Under the arch of a prosthetic foot the lower spring and its bolts need a cover that never touches level ground, since heel and ball must carry the standing user. From the floor under the leg's axis, it has the space from 115 mm ahead, where the toe cap ends at its shortest setting, to 7 mm ahead, where the heel cup's floor starts, though from about 10 mm up the cup's sides reach forward to 22 mm ahead; the spring there narrows from 67 to 54 mm, and its underside peaks about 20 mm up, near 51 mm ahead. It hangs on two M4 screws from below into seats 10 mm up, 23.1 mm each side and 72 mm ahead, and a 30 × 15 mm plate with two bolts, centred 74 mm ahead and tilted 17° with its front edge down, must stay reachable for a hex key, with bolt heads that reach down to about 5 mm above the floor; expect stones and mud, and 1,500 a year.

Stones will hit this cover and nothing rests on it, so I make it a shallow tray in TPU that can give way.

Its underside is at least 5.5 mm above the floor, but 3.8 mm under the bolts. It stops 1 mm short of the toe cap at its shortest and 4 mm short of the heel cup's floor. The outside follows the spring's taper with 0.8 mm of play and 2.5 mm walls.

The tray has a 2 mm floor in front only. From 44 mm ahead backward just the side walls run on, under the part of the spring that bends at the heel.

Two wells, 8.2 mm wide, hide the screw heads. The bolts' heads stand about 0.5 mm lower than the tray, and an open window would leave them to the stones. A low rim would not keep these off: even a 60 mm stone bulges 1.1 mm into a 16 mm opening. So the tray sinks into a pan under the heads, 1 mm thick, with sloping sides. Inside, it is 0.5 mm larger all round than the bolts' plate, and it sits 1.8 mm further back, since the bolts slant that way. Two 6 mm holes let a hex key in without removing the cover; only to take a bolt out must the cover come off. A 15 mm stone bulges just 0.6 mm into these holes, and the heads lie behind 1 mm of TPU. Grit and mud can still get in, and must be picked out of the bolts' sockets before the key is used. The walls have 1° of draft and the outside widens upward, so the lower half of the mould draws off downward.

CAD program (CadQuery, mm):

```python
"""Arch skirt."""

import math
import cadquery as cq

THROUGH = 60  # a cut this long to each side passes through the whole foot
DRAFT, FLANK_DRAFT = 1, 0.6


def slope(y, z, angle):
    """The plane through this place that rises toward the heel by so many degrees."""
    a = math.radians(angle)
    return cq.Plane(origin=(0, y, z), xDir=(1, 0, 0), normal=(0, -math.sin(a), math.cos(a)))


def on(plane, along, above=0):
    """(y, z) of a place given in such a plane."""
    place = plane.toWorldCoords((0, along, above))
    return place.y, place.z


def meet(first, second):
    """(y, z) where two such planes meet."""
    return on(first, (second.origin - first.origin).dot(second.zDir) / first.yDir.dot(second.zDir))


ROCKER_Y, ROCKER_R = -155, 160


def rocker(angle, above=0):
    """The plane that touches the arc so far above the floor, so many degrees behind its lowest point."""
    a, radius = math.radians(angle), ROCKER_R - above
    return slope(ROCKER_Y + radius * math.sin(a), ROCKER_R - radius * math.cos(a), angle)


def rocker_line(start, end, above, ahead=1, behind=1):
    """The side view of that arc between two angles, carried straight on at both ends."""
    first, last = rocker(start, above), rocker(end, above)
    return [on(first, -ahead), (*meet(first, last), ROCKER_R - above), on(last, behind)]


RIB_PITCH = 7.7
COVER_T = 2.5
INNER_T = 2  # walls inside the covers
JOINT = slope(-74, 15.2, 17)
JOINT_PLATE_W = 30
JOINT_PLATE_L = 15
JOINT_PLATE_R = 7
WASHER_T = 3
PLATE_PLAY = 0.5
SCREW_CLEAR = 4.5
TOE_FLOOR_T, TOE_PLAY = 3.7, 0.1
TONGUE_HALF = 33.5
TONGUE_TIP = -178
TONGUE_ROOT = -112
TONGUE_R = 12
TONGUE_UNDER = TOE_FLOOR_T + TOE_PLAY
ARCH_R = 45
ARCH_FALL = slope(-23.5, 12.9, -21)
TAIL_HALF = 24
TAIL_END = 42
TAIL_R = 20
CUP_TOE, CUP_FLOOR_T = -7, 4
CUP_FLOOR = slope(CUP_TOE, CUP_FLOOR_T, FLANK_DRAFT)
SOLE_UNDER = [*rocker_line(-12, 13, TONGUE_UNDER)[:2], (*on(rocker(13, TONGUE_UNDER), 4), 20), (*on(JOINT, -14), 20),
              (*meet(JOINT, ARCH_FALL), ARCH_R), (*meet(ARCH_FALL, CUP_FLOOR), 60), on(CUP_FLOOR, THROUGH)]
SKIRT_FRONT, SKIRT_REAR, SKIRT_CORNER_R, SKIRT_FOOT_R, SKIRT_PLAY = -114, -11, 5, 1.2, 0.8
SKIRT_TOP = [(SKIRT_FRONT - 1, 10.5), (-88, 19.5, 60), (-62, 22, 60), (-34, 17.4, 50), (-17, 10.2, 2), (SKIRT_REAR + 1, 9.8)]
SKIRT_CLEAR = 5.5  # above the floor, so that heel and ball carry the standing user
SKIRT_UNDER = [(SKIRT_FRONT - 1, SKIRT_CLEAR + 0.3), (-100, SKIRT_CLEAR, 100), (-44, SKIRT_CLEAR, 100), (SKIRT_REAR + 1, SKIRT_CLEAR + 1.7)]
SKIRT_FLOOR_Z, SKIRT_FLOOR_END = SKIRT_CLEAR + INNER_T, -44
PAN_CLEAR, PAN_T, PAN_FLANK = 3.8, 1, 30  # a pan keeps stones off the bolts' heads, which reach down to 4.95 mm
KEY_HOLE_D, KEY_REACH = 6, 11.4  # holes for a 4 mm hex key, so far from the joint along the slanting bolts
SKIRT_SCREW_X, SKIRT_SCREW_Y, SKIRT_SCREW_Z, SKIRT_WELL_D = 3 * RIB_PITCH, -72, 10, 8.2  # beside the springs' bolts, where the sole spring hardly bends


def lean(length, angle=DRAFT):
    return length * math.tan(math.radians(angle))


def trace(plane, corners):
    """A line through these places, with its corners rounded."""
    line = cq.Workplane(plane).moveTo(*corners[0][:2])
    points = [cq.Vector(*c[:2]) for c in corners]
    for before, corner, after, (_, _, radius) in zip(points, points[1:], points[2:], corners[1:-1]):
        back, ahead = (before - corner).normalized(), (after - corner).normalized()
        reach = radius / math.tan(back.getAngle(ahead) / 2)
        start, end = corner + back * reach, corner + ahead * reach
        line = line.lineTo(start.x, start.y).tangentArcPoint((end.x, end.y), relative=False)
    return line.lineTo(*corners[-1][:2])


def up_to(corners, z):
    """All that lies between a side view and the level z."""
    return (
        trace("YZ", corners)
        .lineTo(corners[-1][0], z)
        .lineTo(corners[0][0], z)
        .close()
        .extrude(THROUGH, both=True)
    )


def at_skirt_screws(below=0):
    """Places on the skirt's screws."""
    return cq.Workplane(origin=(0, SKIRT_SCREW_Y, SKIRT_SCREW_Z - below)).pushPoints([(SKIRT_SCREW_X, 0), (-SKIRT_SCREW_X, 0)])


def posts(places, diameter, length, angle=DRAFT):
    """Drafted rounds that hang from these places, where they have this diameter, and widen downward."""
    post = cq.Solid.makeCone(diameter / 2 + lean(length, angle), diameter / 2, length, cq.Vector(0, 0, -length))
    return places.eachpoint(lambda place: post.moved(place), True)


def joint_block(grow, y, z, height, angle):
    """A drafted block on the outline of the bolts' plate, so much larger all round."""
    outline = (
        cq.Sketch()
        .rect(JOINT_PLATE_W + 2 * grow, JOINT_PLATE_L + 2 * grow)
        .vertices()
        .fillet(JOINT_PLATE_R + grow)
        .reset()
    )
    return cq.Workplane().placeSketch(outline).extrude(height, taper=-angle).translate((0, y, z))


def sole_half(y):
    """Half the sole spring's width: it narrows evenly from the tongue to the tail."""
    return TONGUE_HALF + (TAIL_HALF - TONGUE_HALF) * (max(y, TONGUE_ROOT) - TONGUE_ROOT) / (TAIL_END - TONGUE_ROOT)


def sole_plan(grow):
    right = [(TONGUE_HALF, TONGUE_TIP, TONGUE_R), (TONGUE_HALF, TONGUE_ROOT, 100), (TAIL_HALF, TAIL_END, TAIL_R)]
    left = [(-x, y, r) for x, y, r in right[::-1]]
    return trace("XY", [(0, TONGUE_TIP), *right, *left, (0, TONGUE_TIP)]).close().offset2D(grow)


def skirt_block(inset, front, rear, radius, z=0):
    """The skirt's drafted block, so far inside its outer face: it follows the sole spring's flanks."""
    right = [(sole_half(y) + SKIRT_PLAY + COVER_T - inset, y) for y in (front, rear)]
    plan = (
        cq.Sketch()
        .polygon([*right, *[(-x, y) for x, y in right[::-1]], right[0]])
        .vertices("<Y")
        .fillet(radius)
        .reset()
        .vertices(">Y")
        .fillet(SKIRT_FOOT_R + 0.5)
        .reset()
    )
    return cq.Workplane().placeSketch(plan).extrude(THROUGH / 2, taper=-DRAFT).translate((0, 0, z))


skirt = skirt_block(0, SKIRT_FRONT, SKIRT_REAR, SKIRT_CORNER_R).intersect(up_to(SKIRT_UNDER, THROUGH))
# The foot's outline, without the lines across the underside
skirt = (
    skirt.faces()
    .filter(lambda f: f.normalAt().z < -0.9)
    .edges("(not |X) or <Y or >Y")
    .fillet(SKIRT_FOOT_R)
)
skirt = skirt.cut(up_to(SKIRT_TOP, THROUGH))

# It is a tray between two end walls; behind it only the side walls run on
skirt = skirt.cut(skirt_block(COVER_T, SKIRT_FRONT + COVER_T, SKIRT_FLOOR_END - COVER_T, SKIRT_CORNER_R - COVER_T, SKIRT_FLOOR_Z))
skirt = skirt.cut(skirt_block(COVER_T + 0.1, SKIRT_FLOOR_END, 0, 1, -1))
sole = sole_plan(SKIRT_PLAY - 0.15).extrude(THROUGH / 2, taper=-DRAFT).intersect(up_to(SOLE_UNDER, THROUGH))
skirt = skirt.cut(sole)

# Wells for its two screws, and a pan under the springs' bolts, with holes for the key
skirt = (
    skirt.union(posts(at_skirt_screws(), SKIRT_WELL_D + 2 * INNER_T, SKIRT_SCREW_Z - SKIRT_CLEAR - INNER_T / 2))
    .cut(at_skirt_screws().circle(SCREW_CLEAR / 2).extrude(SKIRT_SCREW_Z * 2, both=True))
    .cut(posts(at_skirt_screws(INNER_T), SKIRT_WELL_D, SKIRT_SCREW_Z))
)
pan_y, key_y = on(JOINT, 0, -2 * WASHER_T)[0], on(JOINT, 0, -KEY_REACH)[0]
key_holes = (
    cq.Workplane()
    .pushPoints([(side * RIB_PITCH, key_y) for side in (1, -1)])
    .circle(KEY_HOLE_D / 2)
    .extrude(SKIRT_SCREW_Z, both=True)
)
skirt = (
    skirt.union(joint_block(PLATE_PLAY + PAN_T, pan_y, PAN_CLEAR, INNER_T, PAN_FLANK))
    .cut(joint_block(PLATE_PLAY, pan_y, PAN_CLEAR + PAN_T, SKIRT_SCREW_Z, DRAFT))
    .cut(key_holes)
)

result = skirt
```
